The drone's electronics sit in a two-part plastic box, and 36 leads have to leave it without letting spray in. They all come out through the seam, and you are to design what seals it: one piece on each half, so that the leads lie between two of them.

The facing rims are square rings, 115 mm outside with 20 mm corners and 103 mm inside with 14 mm corners. Stops outside the corners hold them 8 mm apart when the cover is screwed down. Most leads are 1.5 to 3 mm thick. Two are 6 mm; there both rims are hollowed to a 5.5 mm radius about the lead. The cover is opened for service. Range 0 to 40 °C.

Thirty-six leads of different sizes rule out shaped grommets. The seal has to flow round whatever lies in the seam, so I use soft closed-cell EPDM foam, die cut from sheet as a plain ring, glued to its rim.

The outline follows the rim: 115 mm outside, 103 mm inside, which gives a 6 mm wide path for water to cross. The thickness is the real choice. Two rings of 6 mm make 12 mm in a gap of 8 mm, a squeeze of one third where there is no lead. Over a 3 mm lead each ring is pressed to 2.5 mm, and over a 6 mm lead the hollowed rims leave the same 2.5 mm. Thinner foam, say 4 mm, would just touch its partner between the leads and seal nothing.

Leads that lie side by side leave small gaps between them, and whether the foam fills these is to be tested with a hose.

The part in CadQuery (millimetres):

```python
"""Box gasket."""

import cadquery as cq

BOX_W = 106
BOX_CORNER = 15.5
BOX_WALL = 1.5
BOX_RIM = 6
BOX_GASKET_T = 6


def box_outline(grow):
    return (
        cq.Sketch()
        .rect(BOX_W + 2 * grow, BOX_W + 2 * grow)
        .vertices()
        .fillet(BOX_CORNER + grow)
        .reset()
    )


outside, inside = box_outline(BOX_RIM - BOX_WALL), box_outline(-BOX_WALL)
gasket = (
    cq.Workplane("XY")
    .placeSketch(outside)
    .extrude(BOX_GASKET_T)
    .cut(cq.Workplane("XY").placeSketch(inside).extrude(BOX_GASKET_T))
)

result = gasket
```
